- Takes 1000 A from the customer's busbar to one pole's fixed contact tongue.
- Datum: the tongue's inner edge; u runs outward along the busbar.
- Tongue: copper, 10 mm thick, from u = 0 to 55, standing square to the underside on the middle line. The joint should add as little resistance as possible.
- Bracket: aluminium, on the top face from u = 0 to 55, with M8 threads at u = 20 and 44, 22 mm either side of the middle.
- Busbar: 80 mm wide, its end at u = 60; four M12 in a 40 mm square, the first pair at u = 80.
- Loads: 500 N outward pull; 31.5 kA for 4 s.
- Dry room; no motion.
- 3,000 a year.

A length of drawn copper bar does this job: 80 x 7 mm, sawn to 140 mm, drilled and grooved, and silver-plated only after the tongue is brazed in, as the furnace would spoil the silver. The width matches the busbar. Between the holes the section is 560 mm², so 1000 A gives 1.8 A/mm² and the fault 56 A/mm².

The length follows from the neighbours. The tongue and bracket take the first 55 mm, the busbar starts at 60, and the pad ends 20 mm past the outer bolts. The busbar holes are 13.5 mm, which leaves the fitters some room to line up.

The tongue is brazed, since a bolted joint would add resistance and heat. A groove 2 mm deep holds it upright in the furnace. At 10.1 mm wide it leaves 0.05 mm a side, which draws the braze in. The groove runs out at the inner end; its rounded outer end lies beyond the tongue, so the tongue's square corner fits.

Four 8.5 mm holes beside the groove take the bracket's bolts.

The model, in FreeCAD:

```python
"""Upper terminal, drawn upside down: x runs inward from the outer end, so u = 140 - x, and the underside is at z = 7.

TONGUE_X and the x of PAD_BOLTS count from the switch's main shaft.
"""

import FreeCAD as App
import Part
from FreeCAD import Vector

CLEAR = {8: 8.5, 10: 11, 12: 13, 16: 17.5}  # bolt holes
SCREW_SQUARE = 44
TONGUE_T = 10
TONGUE_X = 188
TONGUE_W = 55
PAD_W, PAD_T, PAD_HOLE, PAD_SQUARE = 80, 7, 13.5, 40  # bar end 80, DIN 43673
GROOVE, BRAZE_GAP, BAR_R = 2, 0.05, 1
UPPER_PAD_L = 140
PAD_BOLTS = [(x, s * SCREW_SQUARE / 2) for x in (-232, -208) for s in (-1, 1)]


def copper_bar(length, width, t):
    """Drawn bar with rounded edges, along x from 0."""
    bar = Part.makeBox(length, width, t, Vector(0, -width / 2, 0))
    edges = [e for e in bar.Edges if e.BoundBox.XLength > length / 2]
    return bar.makeFillet(BAR_R, edges)


def hole(x, y, d):
    return Part.makeCylinder(d / 2, PAD_T + 2, Vector(x, y, -1))


def terminal(length, groove):
    width = TONGUE_T + 2 * BRAZE_GAP
    pad = copper_bar(length, PAD_W, PAD_T)
    holes = [
        hole(PAD_SQUARE + i * PAD_SQUARE / 2, j * PAD_SQUARE / 2, PAD_HOLE)
        for i in (-1, 1)
        for j in (-1, 1)
    ]

    # groove with a round outer end, open at the bar's inner end
    r = width / 2
    x0, x1 = length - groove, length + r
    z = PAD_T - GROOVE
    a, b = Vector(x0, r, z), Vector(x0, -r, z)
    c, d = Vector(x1, -r, z), Vector(x1, r, z)
    outline = Part.Wire([
        Part.Arc(a, Vector(x0 - r, 0, z), b).toShape(),
        Part.LineSegment(b, c).toShape(),
        Part.LineSegment(c, d).toShape(),
        Part.LineSegment(d, a).toShape(),
    ])
    slot = Part.Face(outline).extrude(Vector(0, 0, GROOVE + 1))
    return pad.cut(holes + [slot])


pad = terminal(UPPER_PAD_L, TONGUE_W)
pad = pad.cut([hole(x + TONGUE_X + UPPER_PAD_L, y, CLEAR[8]) for x, y in PAD_BOLTS])

result = pad.removeSplitter()
Part.show(result)
```
